- Passes the axial load of a ball screw into a roller thrust bearing.
- Datum: the thrust bearing's lower face, z up.
- Screw: 20 mm across up to a shoulder at z = −5, then a 15 mm journal.
- Thrust bearing 81104: 20 x 35 x 10 mm, from z = 0 to 10. Its lower washer turns with the screw and needs centring.
- Ball bearing 6002: its 15 mm bore inner ring starts at z = 22. A locknut above clamps it down.
- A fixed housing surrounds the shaft with a 22 mm bore from z = 10 to 20.
- Load: 25.9 kN upward, 34.8 kN at the motor's limit, at 2.25 rpm.
- In a fault the ball nut, 38 mm across, runs up against this part from below.
- Dry air; six a year.

The screw's shoulder is narrow. Inside the chamfer it leaves about 122 mm², so 25.9 kN presses with 212 MPa and 34.8 kN with 285. That rules out ordinary aluminium. I take pre-hardened 42CrMo4, which needs no heat treatment after turning.

The shoulder ends at 20 mm across, just where the bearing's washer begins, so the load has to step outward. A flange 5 mm thick does that, with 25,900/(π × 20 × 5) = 82 MPa in shear. At 34 mm across it backs nearly the whole washer, and it gives the ball nut a broad face to stop on. The flange bends too, and that asks more of it than shear. The rollers press on a circle about 27.5 mm across, 3.75 mm outside the hub, so the flange's root sees up to 6 × 25,900 × 3.75/(π × 20 × 5²) = 371 MPa, and 498 at the motor's limit. Pre-hardened 42CrMo4 yields at 650 MPa or more, so 5 mm is enough.

A 19.97 mm hub rises to z = 22. It centres the washer, clears the housing by 1 mm and backs the ball bearing's inner ring. The locknut can then clamp ring, collar and shoulder into one stack. Bore, hub and thrust face are turned in one chucking, so they run true to each other. On the screw, though, the collar sits by its lower face, and the bore's 0.03 mm of play can't hold it square. That face is therefore turned last, with the hub in soft jaws and the thrust face against them, parallel to the thrust face within 0.01 mm.

CAD program (CadQuery, mm):

```python
"""Thrust collar."""

import cadquery as cq

EDGE = 0.5  # edge break and lead-in
SCREW_D = 20
JOURNAL_D = 15
COLLAR_D, COLLAR_T = 34, 5  # the flange, which is also the ball nut's hard stop in a fault
HOUSING_WEB = 22

bore, hub = (JOURNAL_D + 0.03) / 2, (SCREW_D - 0.03) / 2
collar = (
    cq.Workplane("XY")
    .circle(COLLAR_D / 2)
    .extrude(-COLLAR_T)
    .edges("%CIRCLE")
    .chamfer(EDGE)
    .union(cq.Workplane("XY").circle(hub).extrude(HOUSING_WEB))
    .faces(">Z")
    .workplane()
    .hole(2 * bore)
    .faces(">Z")
    .edges()
    .chamfer(0.3)
    .faces("<Z")
    .edges(cq.selectors.RadiusNthSelector(0))
    .chamfer(0.3)
)

result = collar
```
